The motor of a robot's elbow has a 17-tooth pinion of module 1 on its shaft, and this gear, 45 mm away, takes its drive at about 630 rpm and up to 20 N m into an intermediate shaft. Counting from the shoulder of that shaft, the seat is 16.03 mm across and 10 mm long with a 5 × 5 × 8 key standing 2 mm out, and the motor's teeth reach from −1.5 to 11 mm; in service the shaft creeps up to 5 mm toward the negative side as later meshes take up their play, and this mesh must not tighten when it does. There are 3 mm of running gap at each end of the seat, on the negative side to a larger gear that itself creeps the same way, by up to 2.5 mm of the shaft's 5 mm; the gear runs in oil, its flanks cannot be ground, and 1,500 are made a year.

Straight teeth answer the creeping shaft: the gear can slide along the pinion and the play stays the same. The count is 2 × 45 − 17 = 73. Both centres are fixed, so I thin the teeth by 0.04 mm to keep the mesh from binding.

After the full 5 mm of creep, 6.5 mm of the 10 mm face still meshes. The peak force is 20 / 0.0365 = 550 N, about 200 MPa at the root on that width.

The material is tempered 42CrMo4, turned, broached and hobbed, with only the teeth induction-hardened. The disc then keeps its shape without flank grinding, and the bore is ground last.

A 16 mm bore on the 16.03 mm seat carries roughly 70 N m by shrinkage, over three times the load. The key is there in case the fit slips. A plain 10 mm disc leaves both running gaps free. The one on the negative side shrinks as the shaft creeps, but 3 − (5 − 2.5) = 0.5 mm of it remains at the end.

The part in CadQuery (millimetres):

```python
"""Elbow first wheel. Z counts from the gearbox's output face toward the motor; the shoulder of the gear's shaft is at Z = 89."""

import math
import cadquery as cq


def polar(radius, angle):
    return (radius * math.cos(math.radians(angle)), radius * math.sin(math.radians(angle)))


def flipped(points):
    return [(x, -y) for x, y in points]


LEAD_IN = 0.5
THINNING = 0.04

module, teeth, level, width = 1, 73, 89, 10
seat = 16
key = (5, 5, 8, 3)  # width, height, length, depth in the shaft (DIN 6885)


def flank(module, teeth, radii, thicker):
    """(radius, angle from the tooth's middle) along an involute of 20 degrees."""
    pressure = math.radians(20)
    base = module * teeth / 2 * math.cos(pressure)
    half = (math.pi / 2 + thicker / module) / teeth + math.tan(pressure) - pressure
    rolls = [math.acos(base / r) for r in radii]
    return [(r, math.degrees(half - math.tan(a) + a)) for r, a in zip(radii, rolls)]


def tooth_gap(module, teeth, root, tip, thicker):
    """One tooth space, on the X axis."""
    radii = [root, root + (tip - root) * 0.6 ** 1.5, tip]
    side = [polar(r, 180 / teeth - a) for r, a in flank(module, teeth, radii, thicker)]
    other = flipped(side)
    return (
        cq.Workplane("XY", origin=(0, 0, level))
        .moveTo(*side[0])
        .threePointArc(side[1], side[2])
        .threePointArc((tip, 0), other[2])
        .threePointArc(other[1], other[0])
        .close()
        .extrude(width)
    )


def keyway_top(key, shaft):
    return shaft / 2 - key[3] + key[1] + 0.3


wheel = (
    cq.Workplane("XY", origin=(0, 0, level))
    .circle(module * (teeth + 2) / 2)
    .circle(seat / 2)
    .extrude(width)
    .edges("%CIRCLE")
    .chamfer(LEAD_IN)
)

keyway = cq.Workplane("XY", origin=(0, 0, level)).box(
    keyway_top(key, seat), key[0], width, centered=(False, True, False)
)

# Spur teeth; one tooth lies on +X.
gap = tooth_gap(module, teeth, module * (teeth / 2 - 1.25), module * (teeth / 2 + 1.1), -THINNING).val()
gaps = (
    cq.Workplane("XY")
    .polarArray(0, 180 / teeth, 360, teeth)
    .eachpoint(lambda loc: gap.moved(loc))
)

result = wheel.cut(keyway).cut(gaps)
```
